A latch in the breaker's trip mechanism has to stay in the middle of its shaft, in line with the lever it holds. We need a spacer for each side of it, 6,000 a year in all.

The shaft is 11.9 mm in diameter and runs between two frame plates whose inner faces are 40 mm from the middle. The latch's outer faces are 8.2 mm from the middle. It swings about 11 degrees on the shaft at every operation, and nothing may pinch it, because a slow latch delays opening. The latch's working load goes straight into the shaft, so the spacer only stops sideways drift.

A steel shelf lies 13 mm above the shaft's axis. The spacer is slipped on before the frames are closed, and the pivot is greased.

Since it only fills a gap and carries no working load, a piece of S235 precision tube is enough. The tube comes with its bore and outside finished, so sawing to length is the only shaping.

- **Bore:** 12 mm, 0.1 mm over the shaft, so the sleeve slides on and can turn with the latch if grease drags it.
- **Outside:** 14 mm. The 1 mm wall gives a narrow ring to rub on the latch and stays 6 mm below the shelf.
- **Length:** 31.6 mm in a gap of 40 - 8.2 = 31.8 mm. That leaves 0.1 mm at each end, so the latch stays central and is never clamped between the frames.

The sleeve is the same from either end, so one part serves both sides of the latch and can't be fitted wrongly.

The model, in CadQuery:

```python
"""Latch sleeve, drawn along Z from its latch end at z = 0; on the shaft that end is 8.3 mm from the middle."""

import cadquery as cq

FRAME_X = 40
PIVOT_D = 12
LATCH_X = 6.7


def make_ring(bore, outside, length):
    """A plain tube, standing on z = 0."""
    return cq.Workplane("XY").circle(outside / 2).circle(bore / 2).extrude(length)


bore = PIVOT_D
start = LATCH_X + 1.5
end = FRAME_X

result = make_ring(bore, bore + 2, end - start - 0.2)
```
